The upper arm of a teaching robot swings ±90° on two short pivots, one at each side of its turret. A motor fills the axis between them, so each pivot stands by itself. Distances count outward from the turret's mid-plane.
- Seat: a nylon face at 51 mm, all of it lower than 9.5 below the axis. M3 threads lie 14.5 below the axis, 10.5 to either side. At one of the two places a further M3 screw, 14 below the axis, must pass through into the motor behind.
- Nothing may reach inward of 51: a pulley turns there.
- Bearing: 5 × 14 × 5, inner face at 55.5, with a 0.5 shim (5 × 10) before it. A cap closes it at 60.5.
- The arm's boss, 32 across, turns from 54.5 outward. A sensor vane turns at radius 30.
- Load: 200 N across the bearing's middle.
- 40 a year, for dry rooms.

All the load hangs on a 5 mm journal. The bearing's middle lies 3 mm beyond the journal's foot, so the bending stress is 200 × 3 / 12.3 = 49 MPa. That is about the strength of printed nylon but little for C45, so the pivot is turned from C45 bar in one piece and blackened.

The flange is 44 mm across, inside the vane's circle, and 3 mm thick. It ends at 54, half a millimetre short of the turning boss. Screw heads must not stand proud in that gap, so all holes are countersunk.

A collar 7.5 mm across ends at 55. It backs the shim and presses only over the bearing's inner ring. The journal runs on to 60.5, the full width of the bearing.

All three screw holes are drilled in every piece. One version then fits both sides, and the third hole stays empty on one of them.

The part in CadQuery (millimetres):

```python
"""Trunnion. Its seat is at z = 0, 51 from the turret's mid-plane; z points outward along the axis, and y points down."""

import cadquery as cq

PLAY = 0.2  # a side, round the screws
SHIM = (5, 10, 0.5)  # DIN 988; the pack behind each pivot bearing is made up in tenths, from 0 to 1, to leave 0.1 of end play
SHAFT_END = 0.3
GEARHEAD_HOLES = 28
PIVOT_BEARING = (5, 14, 5)  # 605
TRUNNION_Y = 51
TRUNNION_R = 22
TRUNNION_T = 3
COLLAR_D = 7.5
HORN = (10.5, -14.5)
TRUNNION_HOLES = [(-HORN[0], HORN[1]), HORN, (0, -GEARHEAD_HOLES / 2)]  # the third serves at one of the two places only
CAP_Y = 60.5
PIVOT_Y = CAP_Y - PIVOT_BEARING[2]
SHIM_Y = PIVOT_Y - SHIM[2]
TRUNNION_SHOULDER, TRUNNION_L = SHIM_Y - TRUNNION_Y, CAP_Y - TRUNNION_Y
SCREW_D = 3
FLAT_HEAD_D = 6.7


def make_trunnion():
    flange = cq.Workplane("XY").circle(TRUNNION_R).extrude(TRUNNION_T).edges("%CIRCLE").chamfer(SHAFT_END)
    collar = cq.Workplane("XY").circle(COLLAR_D / 2).extrude(TRUNNION_SHOULDER)
    shaft = cq.Workplane("XY").circle(PIVOT_BEARING[0] / 2).extrude(TRUNNION_L).faces(">Z").edges().chamfer(SHAFT_END)
    return (
        flange.union(collar)
        .union(shaft)
        .copyWorkplane(cq.Workplane("XY", origin=(0, 0, TRUNNION_T)))
        .pushPoints([(x, -z) for x, z in TRUNNION_HOLES])
        .cskHole(SCREW_D + 2 * PLAY, FLAT_HEAD_D, 90)
    )


result = make_trunnion()
```
